Joins a bag gripper's frame to a robot's tool flange. Datum: flange axis; x along the frame.

- Flange: ISO 9409-1-160-6-M10, six M10 on a 160 circle, the first at 30°, and a 10 mm dowel at (80, 0). A separate centring ring enters the part with an 89.8 spigot, 10 deep.
- Frame: two bars 25 wide, centred at y = ±117.5, with M8 threads at x = −165, 0 and 165.
- On top: a valve block with M6 screws at (160, ±66), and a hose bracket with M6 screws at (185.5, −118.8) and (203.8, −100.5). These screws reach up to 14 mm into the part.
- Other plates begin at x = ±225.
- Loads: 175 kg hanging, 655 N m with the tool on its side, 1,860 N m of twist at peak.
- 60 a year.

The part spreads a round flange onto two bars and carries the valves, so it is one flat plate, laser-cut and then bored, drilled, tapped and reamed in a jig. 6061 aluminium saves payload at the arm's end.

It measures 430 × 260 mm, which covers both bars and stops 10 short of the plates on either side. The thickness of 15.88 comes from the M6 screws: they need up to 14 mm of thread. Bending is then slight. With the tool on its side, each bar pulls 655 / 0.235 = 2.8 kN at 37.5 mm from the nearest flange screw. That one screw loads only a strip about 75 wide, less its 11 mm hole, to about 39 MPa. With the tool turned a quarter, the frame pulls 655 / 0.33 = 2.0 kN at its end screws, 96 mm from the nearest flange screws, about 19 MPa over the plate's 260 mm less two holes. 6061-T6 yields at about 240 MPa.

The 90 mm bore takes the centring ring, and the reamed 10 mm hole takes the dowel that clocks the gripper. The ring has only 0.2 of play, so the laser leaves this bore small and it is then machined to size. At peak twist the outermost M8 sees about 2 kN sideways, which its clamping friction holds. Flange and frame screws pass through 11 and 9 mm holes.

CAD program (build123d, mm):

```python
"""Adapter plate."""

import math
from build123d import *

CLEAR = {3: 3.4, 4: 4.5, 5: 5.5, 6: 6.6, 8: 9, 10: 11, 12: 13.5, 16: 17.5, 20: 22}  # ISO 273
ISO_CIRCLE = 160
ADAPTER = (430, 260)
ADAPTER_T = 15.88
ADAPTER_BORE = 90
FRAME_W = 260
BEAM_T = 25
VALVE_X = 160
LOOP_BRACKET_AT, LOOP_BRACKET_TURN, LOOP_BRACKET_SCREWS = (230, -145), 45, [(-13, 50), (13, 50)]  # on the adapter plate
DOWN = (Align.CENTER, Align.CENTER, Align.MAX)


def ring(place, count, across, start=0.5):
    """Places on a bolt circle; start counts in pitches."""
    return [place * Rot(0, 0, 360 * (k + start) / count) * Pos(across / 2, 0) for k in range(count)]


def spots(place, points):
    return [place * Pos(*p) for p in points]


def corners(w, h):
    return [(sx * w / 2, sy * h / 2) for sx, sy in ((1, 1), (-1, 1), (-1, -1), (1, -1))]


def bore(places, d, depth, over=0):
    """Holes from each place into the metal; over clears what stands above it."""
    with Locations(*[p * Pos(0, 0, over) for p in (places if isinstance(places, list) else [places])]):
        Cylinder(d / 2, depth + over, align=DOWN, mode=Mode.SUBTRACT)


def prism(face, z0, z1):
    return Solid.extrude(Pos(0, 0, z0) * face, (0, 0, z1 - z0))


def band_normal(a, b):
    """Which way, in degrees, a band faces between two circles (x, y, r)."""
    return math.degrees(math.atan2(b[1] - a[1], b[0] - a[0]) - math.acos((a[2] - b[2]) / math.dist(a[:2], b[:2])))


def wrap(circles, less=0):
    """The outline of a band laid round circles (x, y, r), listed anticlockwise; one with a negative r presses on it from outside."""
    circles = [(x, y, r - less) for x, y, r in circles]
    pairs = list(zip(circles, circles[1:] + circles[:1]))
    out = [math.radians(band_normal(a, b)) for a, b in pairs]
    on = lambda c, t: (c[0] + c[2] * math.cos(t), c[1] + c[2] * math.sin(t), 0)
    edges = []
    for (a, b), before, t in zip(pairs, out[-1:] + out, out):
        edges += [Edge.make_three_point_arc(on(a, before), on(a, before + ((t - before) % math.tau - math.tau * (a[2] < 0)) / 2), on(a, t)), Edge.make_line(on(a, t), on(b, t))]
    return Face(Wire(edges))


def rounded_rect(w, h, r):
    return wrap([(x, y, r) for x, y in corners(w - 2 * r, h - 2 * r)])


ADAPTER_SCREWS = [(x, s * (FRAME_W - BEAM_T) / 2) for x in (-165, 0, 165) for s in (-1, 1)]
VALVE_SCREWS = [(VALVE_X, s * 66) for s in (-1, 1)]
LOOP_BRACKET_SEAT = Pos(*LOOP_BRACKET_AT) * Rot(0, 0, LOOP_BRACKET_TURN)


def plate(size, t, r):
    return prism(rounded_rect(*size, r), 0, t)


with BuildPart() as adapter:
    add(plate(ADAPTER, ADAPTER_T, 10))
    top = Pos(0, 0, ADAPTER_T)
    bore(ring(top, 6, ISO_CIRCLE), CLEAR[10], ADAPTER_T)
    bore(top * Pos(ISO_CIRCLE / 2, 0), 10, ADAPTER_T)
    bore(top, ADAPTER_BORE, ADAPTER_T)
    bore(spots(top, ADAPTER_SCREWS), CLEAR[8], ADAPTER_T)
    bore(spots(top, VALVE_SCREWS) + spots(top * LOOP_BRACKET_SEAT, LOOP_BRACKET_SCREWS), 6, ADAPTER_T)

result = adapter.part
```
